One of these stands at the front of a 9 kg pump and one at the back; each also closes an end of the pump's air valve. Heights are from the deck. The valve axis is at 127 mm, with four M6 threads round it, 43 mm across by 40 mm high, in a flat face with a gasket. Air at 8.3 bar pushes outward there with about 0.7 kN. M8 deck studs stand 102 mm apart, 20.5 mm outward from the gasket's face. A 1 inch hose fitting, up to 55 mm across, passes through the front one at 32 mm. The room between the pump's round rims is 115 mm wide at 90 mm up and narrows to 93 mm at the valve axis. Floors are oily and sometimes wet. The yearly need is 6,000.

Support and valve cover can be one flat piece, so I stamp it from 3 mm DC01 in a progressive die, which 6,000 a year will carry, and coat it against the wet floor.

The plate tapers upward to pass between the rims. Ears up to 24 mm high, folded along both sloping edges, stiffen it where the air pushes on it and where the pump's weight comes down. A step at the knee frees the end of each ear's bend.

An arch 64 mm wide and 88 mm high lets the hose fitting through and leaves two feet, folded outward. Their 10 mm slots are open at the toe and take up error in the studs. The bends have a 2.5 mm inside radius, and the M6 holes are 6.6 mm. Front and back use the same piece.

The part in CadQuery (millimetres):

```python
"""Leg. Its back lies on y = 0, its feet on z = 0; ears and feet fold toward -y."""

from math import atan2, cos, degrees, hypot, radians, sin
import cadquery as cq

AXIS_Z = 163
M6_CLEAR = 6.6
BLOCK_Y = 57.5
VALVE_Z = -36
LEG_BOLTS = (43, 40)
GASKET_T = 1.5
LEG_Y, LEG_T, LEG_BEND_R = BLOCK_Y + GASKET_T, 3, 2.5
LEG_TOP, LEG_KNEE, LEG_HALF = (27, 157), (61.5, 57), 68
LEG_SHOULDER = 54  # a step at the knee frees the ear's bend
ARCH_R, ARCH_TOP = 32, 88
EAR_H, EAR_DROP, EAR_END, EAR_ANGLE, EAR_R, TOE_R = 24, 13, 1, 82, 4, 3
FOOT_HOLES, FOOT_SLOT, FOOT_SPAN = (102, 159), 10, 186
SIDES = (1, -1)
LEG_HOLES = [(i * LEG_BOLTS[0] / 2, k * LEG_BOLTS[1] / 2) for k in SIDES for i in SIDES]

FOLD_L = hypot(LEG_KNEE[0] - LEG_TOP[0], LEG_TOP[1] - LEG_KNEE[1])
FOLD_ANGLE = degrees(atan2(LEG_KNEE[0] - LEG_TOP[0], LEG_TOP[1] - LEG_KNEE[1]))
EAR = [(0, 0), (0, EAR_H - EAR_DROP), (EAR_DROP, EAR_H), (FOLD_L, EAR_END), (FOLD_L, 0)]  # along the fold, out from the bend

outer = LEG_BEND_R + LEG_T
toe, slot = LEG_Y - FOOT_SPAN / 2, LEG_Y - FOOT_HOLES[1] / 2
down = cq.Vector(sin(radians(FOLD_ANGLE)), 0, -cos(radians(FOLD_ANGLE)))
out = cq.Vector(-down.z, 0, down.x)
top = cq.Vector(LEG_TOP[0], -outer, LEG_TOP[1])

plate = (
    cq.Workplane("XZ")
    .polyline([(0, outer), (LEG_HALF, outer), (LEG_HALF, LEG_SHOULDER), LEG_KNEE, LEG_TOP, (0, LEG_TOP[1])])
    .close()
    .extrude(LEG_T)
    .cut(cq.Workplane("XZ").slot2D(2 * ARCH_TOP, 2 * ARCH_R, 90).extrude(LEG_T))
)

ear_bend = (
    cq.Workplane(cq.Plane(top, down, out))
    .moveTo(0, LEG_BEND_R)
    .rect(FOLD_L, LEG_T, centered=False)
    .revolve(EAR_ANGLE, (0, 0), (1, 0))
)
ear = (
    cq.Workplane(cq.Plane(top + out * outer, down, out * -1))
    .polyline(EAR)
    .close()
    .extrude(LEG_T)
    .edges(cq.selectors.ParallelDirSelector(out))
    .edges("<<Y[-1] or <<Y[-2]")
    .fillet(EAR_R)
    .rotate(top, top + down, EAR_ANGLE - 90)
)

foot_bend = (
    cq.Workplane("XY", origin=(0, -outer, outer))
    .moveTo(ARCH_R, LEG_BEND_R)
    .rect(LEG_HALF - ARCH_R, LEG_T, centered=False)
    .revolve(90, (0, 0), (-1, 0))
)
foot = (
    cq.Workplane("XY")
    .moveTo(ARCH_R, toe)
    .rect(LEG_HALF - ARCH_R, -outer - toe, centered=False)
    .extrude(LEG_T)
    .edges("|Z and <Y")
    .fillet(TOE_R)
    .cut(
        cq.Workplane("XY")
        .center(FOOT_HOLES[0] / 2, toe)
        .slot2D(2 * (slot - toe) + FOOT_SLOT, FOOT_SLOT, 90)
        .extrude(LEG_T)
    )
)

leg = plate.union(ear_bend).union(ear).union(foot_bend).union(foot).mirror("YZ", union=True)
holes = (
    cq.Workplane("XZ")
    .pushPoints([(x, AXIS_Z + VALVE_Z + z) for x, z in LEG_HOLES])
    .circle(M6_CLEAR / 2)
    .extrude(LEG_T)
)

result = leg.cut(holes).clean()
```
